Where a drone's landing leg meets its skid, this joint ties a 14 mm steel tube to an 8 mm carbon tube, veiled in glass, that runs straight through and must come out for replacement. The leg's end is 9 mm from the skid's axis; the leg leans 4.9 degrees along the skid and 12 degrees sideways from upright. The ground is 9 mm below the skid's axis, and a foam sleeve on the skid starts 15.8 mm from the joint's centre. A hard landing pushes up with 368 N, in wet grass and grit, and 800 joints are needed a year.

Two round limbs meet about 5 degrees off square, which is awkward to machine from bar but simple to cast, so this is an A356 investment casting with the leg's socket cored.

The socket is 14.6 mm wide and 18 deep, which leaves 0.3 mm all round for epoxy. The leg stands on the socket's floor, so landing loads press on metal and do not shear the glue. About 5 mm remains between that floor and the skid. The leg's lean gives a side force of about 83 N. Even at the socket's mouth, 27 mm up, that is 83 x 27 / 325 mm3 = 7 MPa in the 1.7 mm wall.

The skid slides through an 8.1 mm hole in a bar 15 mm across and 26 long, which ends short of the sleeve. Its glass veil keeps the carbon off the aluminium, which would otherwise corrode in wet grass and seize the skid. An M3 hole in the side takes a set screw, so the skid can be changed. The screw needs a nylon tip, as a steel point would bite into the tube. The heel is rounded and reaches 8.8 mm below the skid's axis, so it clears the ground by 0.2 mm only until the foam gives. In a hard landing on firm ground it strikes, and passes the load straight up to the leg.

CAD program (build123d, mm):

```python
"""Tee. The skid's axis is x, through the origin; z leans 12 degrees sideways from upright, so only the leg's lean along the skid is drawn."""

import math
from build123d import *

def sin(degrees):
    return math.sin(math.radians(degrees))


def cos(degrees):
    return math.cos(math.radians(degrees))


BELLY_Z = 332  # underside of the body above the floor
DIAGONALS = (45, 135, 225, 315)
UP = (Align.CENTER, Align.CENTER, Align.MIN)
DOWN = (Align.CENTER, Align.CENTER, Align.MAX)
LEG_D = 14
ARCH_TOP, SHOULDER_R, SHOULDER_TURN, THIGH, KNEE_R, KNEE_TURN, KNEE_ROLL = 56, 120, 23, 63, 228, 55, 6
CLAMP = (32, 16, 12)
CLAMP_GAP = 1
ARCH_Z = BELLY_Z - CLAMP[2] - CLAMP_GAP / 2
SKID_D = 8
SLEEVE_D = 18
SKID_Z = SLEEVE_D / 2
TEE_BAR_D, TEE_BAR_L, TEE_POST_D, TEE_H, TEE_HEEL, TEE_FLOOR, TEE_PLAY = 15, 26, 18, 27, 8.5, 9, 0.1
TEE_SOCKET_D, TEE_SOCKET_CORNER = LEG_D + 0.6, 0.5  # as cast, with room for epoxy


def radial(radius, z, angles=DIAGONALS):
    """Places round the z axis whose own z points outward."""
    return [Rot(0, 0, a) * Pos(radius, 0, z) * Rot(0, 90, 0) for a in angles]


def leg_curve():
    """One leg's centre line from the top of the arch: the ends of its straights, and the way of each."""
    way, down = Vector(0, 1, 0), Vector(0, 0, -1)
    points, ways = [way * ARCH_TOP], [way]
    for radius, turn, roll, run in ((SHOULDER_R, SHOULDER_TURN, 0, THIGH), (KNEE_R, KNEE_TURN, KNEE_ROLL, None)):
        toward = down * cos(roll) + Vector(1, 0, 0) * sin(roll)
        points.append(points[-1] + (way * sin(turn) + toward * (1 - cos(turn))) * radius)
        way, down = way * cos(turn) + toward * sin(turn), toward * cos(turn) - way * sin(turn)
        points.append(points[-1] + way * (run or (SKID_Z - ARCH_Z - points[-1].Z) / way.Z - TEE_FLOOR))
        ways.append(way)
    return points, ways


LEG_POINTS, LEG_WAYS = leg_curve()
TEE_LEAN = math.degrees(math.asin(LEG_WAYS[-1].X))
TEE_MOUTH = Rot(0, -TEE_LEAN, 0) * Pos(0, 0, TEE_H)


def tee_socket(beyond=0):
    """The room for the leg, carried on beyond its mouth."""
    with BuildPart() as socket:
        with Locations(TEE_MOUTH * Pos(0, 0, beyond)):
            Cylinder(TEE_SOCKET_D / 2, TEE_H - TEE_FLOOR + beyond, align=DOWN)
        fillet(socket.edges().filter_by(GeomType.CIRCLE).sort_by(Axis.Z)[0], TEE_SOCKET_CORNER)
    return socket.part


def tee_blank():
    """As cast, with the leg's socket cored."""
    with BuildPart() as blank:
        with Locations(Rot(0, -TEE_LEAN, 0) * Pos(0, 0, -TEE_HEEL)):
            Cylinder(TEE_POST_D / 2, TEE_H + TEE_HEEL, rotation=(0, 0, 90), align=UP)
        fillet(blank.edges().filter_by(GeomType.CIRCLE).sort_by(Axis.Z)[0], TEE_HEEL - 1)
        Cylinder(TEE_BAR_D / 2, TEE_BAR_L, rotation=(0, 90, 0))
        add(tee_socket(), mode=Mode.SUBTRACT)
    return blank.part


with BuildPart() as tee:
    add(tee_blank())
    with Locations(Rot(0, 90, 0)):
        Hole((SKID_D + TEE_PLAY) / 2)
    with Locations(*radial(TEE_POST_D / 2, 0, [90])):
        Hole(3 / 2, TEE_POST_D / 2)

result = tee.part
```
